A small 12 V battery stands on a flat steel tray under a tractor's hood. A bar across its top holds it down; this part keeps its foot from sliding. Datum: the battery's centre on the tray.

1. The battery measures 77 × 181 mm, with 4 mm corner radii, and weighs 6 kg. It must drop in by hand.
2. Two M6 rods for the bar pass upright through the tray, 50 mm either side of the centre across the 77 mm width, and 26 mm off centre along the length. They must stay free.
3. Worst sideways load: 60 N, in a 1 g stop.
4. The part stays on the tray when the battery is changed.
5. Rain and some acid. Sixty are needed a year.

Only the battery's foot has to be fenced in, so a flat frame is enough. I laser-cut it from 8 mm mild steel plate, weld it to the tray, seal the seam and paint it.

The window is 78 × 182 mm: 0.5 mm of play on each side lets the battery drop in without rattling far. Its corners have a 3 mm radius, inside the battery's own 4 mm, so they never touch first.

The rods decide the long strips. A rod's flank is 47 mm from the centre and the window's edge is at 39. A 6 mm strip ends at 45 and leaves 2 mm to the rod. That is too little for a weld bead, so the frame is welded only along the outsides of its short strips. The short strips have no such neighbour and are 10 mm wide, which makes the frame 90 × 202 mm.

Even free between its ends, a long strip would bear the 60 N with 60 × 182 / 8 / 48 = 28 MPa.

Closed all round and 8 mm high, the frame would miss need 5: rain and acid would stay at the battery's foot. So one short strip has a drain gap 10 mm wide, cut right through its middle. I weld the frame on with the gap toward the tray's nearest edge, 58 mm away; at the other end it would drain toward the hole of a brake hose. The paint has to bear what still clings in the 0.5 mm of play.

The gap alone doesn't stop rain and acid from creeping under the strips, as most of the seam has no weld. After welding, I seal the seam all round with paintable sealant, inside, outside and at the gap's two ends, and then paint. The sealant is wiped flush in the window, so that the battery still drops in, and kept out of the rods' holes. Weld and sealant must leave the gap open.

The model, in CadQuery:

```python
"""Battery nest. The 12 V battery stands in its window, between the hold-down rods."""

import cadquery as cq

TRAY_T = 8
BUFFER = (77, 181, 167)

x, y = BUFFER[0] / 2 + 0.5, BUFFER[1] / 2 + 0.5

window = (
    cq.Workplane("XY")
    .rect(2 * x, 2 * y)
    .extrude(TRAY_T)
    .edges("|Z")
    .fillet(3)
)

# drain gap, toward the tray's nearest edge; weld and sealant leave it open
drain_gap = (
    cq.Workplane("XY")
    .center(0, -(y + 11) / 2)
    .rect(10, y + 11)
    .extrude(TRAY_T)
)

nest = (
    cq.Workplane("XY")
    .rect(2 * (x + 6), 2 * (y + 10))
    .extrude(TRAY_T)
    .edges("|Z")
    .fillet(6)
    .cut(window)
    .cut(drain_gap)
)

result = nest
```
